A toothed belt turns the hollow input of a robot's forearm reducer. This part is the driven wheel. Datum: the end face of the reducer's input shaft; distances run outward from it.

- Input shaft: Ø80 outside, 65 bore, six M3 threads, 10 deep, on Ø73. It stands 10 out of the reducer's case.
- Belt: HTD 5M, 9 wide, 450 long, its middle at 15.5.
- Driver: 28 teeth, 112.1 mm away, with a flange only on the side toward the reducer. The speed must fall by 2.14.
- A Ø63 tube passes through the wheel and turns at another speed.
- A cover closes the space at 34.
- Torque 3.1 N m at most, 2,750 rpm.
- Clean, dry room under the cover.
- 200 a year.

28 × 2.14 gives 60 teeth. The wheel is turned from 6061-T6, which keeps its inertia low, then grooved and drilled on the mill.

The bore is 65, as in the shaft, so the tube runs 1 mm clear. There is no room for a key in so thin a ring, so the wheel is bolted to the shaft's end through six 3.4 mm holes. Six M3 at about 1.7 kN hold 6 × 1,700 × 0.15 × 0.0365 = 56 N m by friction. A lip 2 mm high grips round the Ø80 shaft and centres the wheel.

The toothed face is 11 wide for the 9 mm belt. It has one flange, Ø100, on the outer side; the driver's flange guards the other. A Ø86 neck, just under the grooves' floor, bridges the distance to the shaft. The whole is 24.5 long and stays inside the cover.

CAD program (FreeCAD, mm):

```python
"""J4 pulley, the driven wheel of the forearm's axis. z = 0 is the flange's outer face; the end face of the input shaft, the brief's datum, is at z = 22.5, and outward is -z."""

import math
import FreeCAD as App
import Part
from FreeCAD import Vector

CLEAR = {2: 2.4, 3: 3.4, 4: 4.5, 5: 5.5, 6: 6.6, 8: 9, 10: 11, 12: 13.5}


def polar(r, angle):
    return r * math.cos(math.radians(angle)), r * math.sin(math.radians(angle))


def ring(pcd, count, first=0):
    return [polar(pcd / 2, first + 360 * k / count) for k in range(count)]


J4_UNIT_BORE = 65
BELT_PITCH = 5
PITCH_LINE = 0.57
J4_TEETH = (28, 60)

PULLEY_FLANGE, PULLEY_FACE, GROOVE_D, GROOVE_DEEP = 1.5, 11, 3.2, 2.2  # HTD 5M grooves
PULLEY_LONG = PULLEY_FLANGE + PULLEY_FACE


def pulley_r(teeth):
    return round(teeth * BELT_PITCH / 2 / math.pi - PITCH_LINE, 2)


def toothed(teeth):
    """A toothed pulley with a flange at z = 0."""
    r = pulley_r(teeth)
    w = GROOVE_D / 2
    inner = r - GROOVE_DEEP + w
    outer = inner + 2
    z = PULLEY_FLANGE
    sides = Part.makePolygon([Vector(inner, -w, z), Vector(outer, -w, z), Vector(outer, w, z), Vector(inner, w, z)])
    root = Part.Arc(Vector(inner, w, z), Vector(inner - w, 0, z), Vector(inner, -w, z)).toShape()
    groove = Part.Face(Part.Wire(sides.Edges + [root])).extrude(Vector(0, 0, PULLEY_FACE))
    grooves = [groove.rotated(Vector(0, 0, 0), Vector(0, 0, 1), 360 * k / teeth) for k in range(teeth)]

    flange = Part.makeCylinder(round(r + 2.5), PULLEY_FLANGE)
    wheel = Part.makeCylinder(r, PULLEY_FACE, Vector(0, 0, PULLEY_FLANGE)).cut(grooves)
    return flange.fuse(wheel)


J4_INPUT_D = 80
J4_PULLEY_LONG = 22.5

collar = Part.makeCylinder(J4_INPUT_D / 2 + 3, J4_PULLEY_LONG + 2 - PULLEY_LONG, Vector(0, 0, PULLEY_LONG))
bore = Part.makeCylinder(J4_UNIT_BORE / 2, J4_PULLEY_LONG + 2)
recess = Part.makeCylinder(J4_INPUT_D / 2, 2, Vector(0, 0, J4_PULLEY_LONG))
holes = [Part.makeCylinder(CLEAR[3] / 2, J4_PULLEY_LONG, Vector(x, y, 0)) for x, y in ring(73, 6)]

pulley = toothed(J4_TEETH[1]).fuse(collar).removeSplitter()
pulley = pulley.cut(bore).cut(recess).cut(holes)

result = pulley.removeSplitter()
Part.show(result)
```
